Design the piece that joins a running robot's foot to its ankle, 80 a year. All sizes are from the ankle's centre. A cross carries it on two fore-and-aft pins, in spherical plain bearings 22 mm outside and 7 wide whose outer faces lie 29 ahead and behind. The shin's fork stands 19 to each side, and the foot rolls 30 degrees each way between its legs. Two push rods end in balls 22 long, centred 27 to each side, 56 behind and 20 above. Each ball is held by an M8 screw and rests on a hardened washer, 16 across and 3 thick. The foot plate's top lies 40 below and is held by four M4 screws from underneath, 7 to each side, 12 ahead and 32 behind. Each rod pulls or pushes with up to 2 kN, and the ankle bears down with up to 5 kN.

Bearings, rod balls and foot plate all need true positions to one another, so I mill one piece from 7075. Two lugs, 11 mm thick, hold the bearings. Each pocket opens outward and ends at a 2 mm lip, and 5 mm of wall stays round it. The lugs are 32 wide, which leaves 3 mm to the fork on each side.

An 8 mm base joins the lugs and takes the M4 threads. The heel lever rises from this base and merges with the rear lug, so the rods' load goes into both. A 25 mm opening through the lever lets the rear bearing and its pin go in from behind. At the top, 18 mm recesses sink the washers by 3 mm, which brings the balls to 27. One M8 thread runs right through for both screws.

The model, in CadQuery:

```python
"""Foot bracket."""

import math
import cadquery as cq

LEAD_IN = 0.4
RETAINED = 0.03
BEARING = {"6700": (10, 15, 4), "6802": (15, 24, 5), "6002": (15, 32, 9), "GE12C": (12, 22, 7)}  # bore, outside, width of the outer ring
HEEL = (56, 20)
LUG_IN = 20
LUG_OUT = 31
LUG_R = 16
ROD_THREAD = 8
BALL_SEAT = (16, 3)
FOOT_TOP = -40
KEEL_Y = (-140, -52, 40, 78)


def polar(r, angle):
    return r * math.cos(math.radians(angle)), r * math.sin(math.radians(angle))


def wrap(plane, circles):
    """A wire drawn like a belt round circles (u, v, radius), counter-clockwise; a radius under 0 is a hollow."""
    normals = []
    for a, b in zip(circles, [*circles[1:], circles[0]]):
        du, dv = b[0] - a[0], b[1] - a[1]
        normals.append(math.degrees(math.atan2(dv, du) - math.acos((a[2] - b[2]) / math.hypot(du, dv))))
    ends = []
    for k, (u, v, r) in enumerate(circles):
        a, b = normals[k - 1], normals[k]
        middle = a + (b - a) % 360 / 2 if r > 0 else a - (a - b) % 360 / 2
        ends.append([(u + du, v + dv) for du, dv in (polar(r, t) for t in (a, middle, b))])
    belt = cq.Workplane(plane).moveTo(*ends[-1][2])
    for (first, mid, last), (_, _, r) in zip(ends, circles):
        belt = belt.lineTo(*first)
        if r:
            belt = belt.threePointArc(mid, last)
    return belt.close()


def bearing_pocket(name):
    """Seat for a bearing with its lead-in, 2 below the lug's outer surface, and the bore behind it."""
    _, d, w = BEARING[name]
    r = (d + RETAINED) / 2
    shoulder = LUG_OUT - 2 - w
    return (
        cq.Workplane("XY")
        .polyline([
            (0, LUG_OUT),
            (r + LEAD_IN, LUG_OUT),
            (r, LUG_OUT - LEAD_IN),
            (r, shoulder),
            ((d - 3.5) / 2, shoulder),
            ((d - 3.5) / 2, LUG_IN),
            (0, LUG_IN),
        ])
        .close()
        .revolve(360, (0, 0, 0), (0, 1, 0))
    )


FOOT_SCREWS = [(x, y) for x in (-7, 7) for y in (-12, 32)]

lugs = (
    cq.Workplane("XZ")
    .moveTo(-LUG_R, FOOT_TOP)
    .lineTo(LUG_R, FOOT_TOP)
    .lineTo(LUG_R, 0)
    .threePointArc((0, LUG_R), (-LUG_R, 0))
    .close()
    .extrude(LUG_OUT, both=True)
)

# the heel lever stands on the base
heel = wrap(
    "YZ",
    [(*HEEL, 8), (LUG_OUT, LUG_R, 0), (LUG_OUT, FOOT_TOP, 0), (KEEL_Y[2], FOOT_TOP, 0), (62, -18, -25)],
).extrude(LUG_R, both=True)

gap = (
    cq.Workplane("XY", origin=(0, 0, FOOT_TOP + 8))
    .box(2 * LUG_R, 2 * LUG_IN, 40 - (FOOT_TOP + 8), centered=(True, True, False))
    .edges("|X")
    .fillet(4.2)
)

clearance = cq.Workplane("XZ", origin=(0, LUG_OUT, 0)).circle(25 / 2).extrude(-(70 - LUG_OUT))

body = lugs.union(heel).cut(gap).cut(clearance)

pocket = bearing_pocket("GE12C")
body = body.cut(pocket).cut(pocket.mirror("XZ"))

# sinks the ball's seat
for x in (-LUG_R, LUG_R - BALL_SEAT[1]):
    body = body.cut(
        cq.Workplane("YZ", origin=(x, 0, 0)).moveTo(*HEEL).circle((BALL_SEAT[0] + 2) / 2).extrude(BALL_SEAT[1])
    )

body = body.cut(cq.Workplane("YZ").moveTo(*HEEL).circle(ROD_THREAD / 2).extrude(LUG_R, both=True))
body = body.cut(cq.Workplane("XY", origin=(0, 0, FOOT_TOP)).pushPoints(FOOT_SCREWS).circle(4 / 2).extrude(11))

result = body
```
